A pool robot's roller brush is turned by one of its track wheels. This part carries one end of the brush and takes the drive from the wheel. Distances run outward along the brush axis from the floor of the socket in the brush's end.

- Socket: hexagon, 13.35 mm across flats at its mouth, 11.5 deep, with a pilot in its floor for a 4.2 mm screw driven from outside.
- Plain HDPE bush: from 13.2 to 27 mm, bore 18.3 at the outer end and 18.0 at the inner.
- Wheel: internal ring of 48 teeth, module 1.5, 20°, profile shift 0.35, from 42.5 to 56 mm, axis 22.5 mm away; backlash 0.4. Hub and boss on that axis are up to 13 mm across.
- Ratio: the brush turns 2.5 to 3 times as fast as the wheel.
- The brush floats 1 mm each way.
- Torque: 0.5 N m running, 2.4 N m for a second in a jam.
- Sandy, chlorinated water, no lubricant.
- 30,000 a year.

The axis distance and module settle the tooth count: 48 − 2 × 22.5/1.5 = 18, a ratio of 2.67.

Gear, journal and hexagon are one acetal moulding, because acetal runs wet on HDPE without grease and makes good teeth. In a jam the tooth force is 2.4 N m / 13.5 mm = 180 N. With the brush floated inward, 10.5 mm of the 12.5 mm face still meshes. The root stress is then 180 / (10.5 × 1.5 × 0.31) = 37 MPa, below acetal's yield of about 60.

The 18 mm journal has some 0.3 mm of clearance in the bush. A 22 mm collar starts at 28 mm, which leaves the 1 mm of float. The hexagon tapers from 13.2 to 13.0 mm, like the socket, and has 0.15 mm of play in it.

The inside is stepped and hollow from the gear end. That keeps the walls even for moulding and lets the screw and its driver reach the end wall.

CAD program (CadQuery, mm):

```python
"""Brush pinion."""

import math
import cadquery as cq

DRAFT = 0.8
WALL = 2.5
CLEAR = {2.9: 3.3, 3.5: 4, 4.2: 4.7}
MODULE, SHIFT, BACKLASH, FACE, DEDENDUM = 1.5, 0.35, 0.4, 12.5, 1.35
BRUSH_TEETH = 18
GEAR_Y = 149.5


def polar(centre, r, degrees):
    return (centre[0] + r * math.cos(math.radians(degrees)), centre[1] + r * math.sin(math.radians(degrees)))


JOURNAL_D = 18
BRUSH_HEX = 13
SOCKET_Y = 108
ADAPTER_END = 119.5
SEAT_END = 133.5
BUSH_FLANGE = 1.5
BRUSH_FLOAT = 1


def tan(degrees):
    return math.tan(math.radians(degrees))


def post(d, z0, z1, draft=DRAFT):
    """Drafted boss or core pin: diameter d at z0, smaller toward z1."""
    h = abs(z1 - z0)
    return cq.Solid.makeCone(d / 2, d / 2 - h * tan(draft), h, cq.Vector(0, 0, z0), cq.Vector(0, 0, z1 - z0))


def involute(teeth, tip, root, backlash, z=0):
    """Outline of a 20 degree involute gear with a tooth on +x; tip and root in modules from the shifted pitch circle."""
    pitch = MODULE * teeth / 2
    base, outer, inner = pitch * math.cos(math.radians(20)), pitch + MODULE * (SHIFT + tip), pitch + MODULE * (SHIFT - root)
    roll = lambda r: math.degrees(math.sqrt(max(r * r - base * base, 0)) / base - math.acos(min(base / r, 1)))
    half = lambda r: math.degrees((math.pi * MODULE / 2 + 2 * SHIFT * MODULE * tan(20) - backlash) / 2 / pitch) + roll(pitch) - roll(r)
    low, step = max(base, inner), 360 / teeth
    radii = [low + (outer - low) * k / 4 for k in range(5)]
    outline = cq.Workplane("XY", origin=(0, 0, z)).moveTo(*polar((0, 0), inner, -half(low)))
    for a in (k * step for k in range(teeth)):
        at = lambda r, turn: polar((0, 0), r, a + turn)
        if low > inner:
            outline = outline.lineTo(*at(low, -half(low)))
        outline = (
            outline
            .spline([at(r, -half(r)) for r in radii[1:]], includeCurrent=True)
            .threePointArc(at(outer, 0), at(outer, half(outer)))
            .spline([at(r, half(r)) for r in radii[-2::-1]], includeCurrent=True)
        )
        if low > inner:
            outline = outline.lineTo(*at(inner, half(low)))
        outline = outline.threePointArc(at(inner, step / 2), at(inner, step - half(low)))
    return outline.close().val()


def gear(teeth, tip, root, backlash, width):
    """A gear from z = 0 to width, drafted toward its top."""
    lean = width * tan(0.55)
    bottom = involute(teeth, tip, root, backlash)
    top = involute(teeth, tip - lean / MODULE, root + lean / MODULE, backlash + 2 * lean / math.cos(math.radians(20)), width)
    return cq.Workplane(obj=cq.Solid.makeLoft([bottom, top], True))


AXLE_COLLAR = SEAT_END + BUSH_FLANGE + BRUSH_FLOAT - SOCKET_Y

shoulder = ADAPTER_END + 0.2 - SOCKET_Y
back = GEAR_Y - SOCKET_Y
end = back + FACE
flats = BRUSH_HEX + 0.2

pinion = (
    cq.Workplane("XY")
    .polygon(6, (flats - 2 * shoulder * tan(0.55)) * 2 / math.sqrt(3))
    .workplane(offset=shoulder)
    .polygon(6, flats * 2 / math.sqrt(3))
    .loft(ruled=True)
    .union(post(JOURNAL_D, AXLE_COLLAR, shoulder, draft=0.55))
    .union(post(JOURNAL_D + 4, back, AXLE_COLLAR))
    .union(gear(BRUSH_TEETH, 0.95, DEDENDUM - 0.05, BACKLASH / 2, FACE).translate((0, 0, back)))
)

# hollow for the screw
result = (
    pinion
    .cut(cq.Workplane("XY").circle(CLEAR[4.2] / 2).extrude(WALL))
    .cut(post(9, shoulder + WALL, WALL))
    .cut(post(JOURNAL_D - 5, end, shoulder + WALL))
    .cut(post(JOURNAL_D - 1, end, AXLE_COLLAR + WALL))
    .cut(post(MODULE * (BRUSH_TEETH - 5), end, back + WALL))
)
```
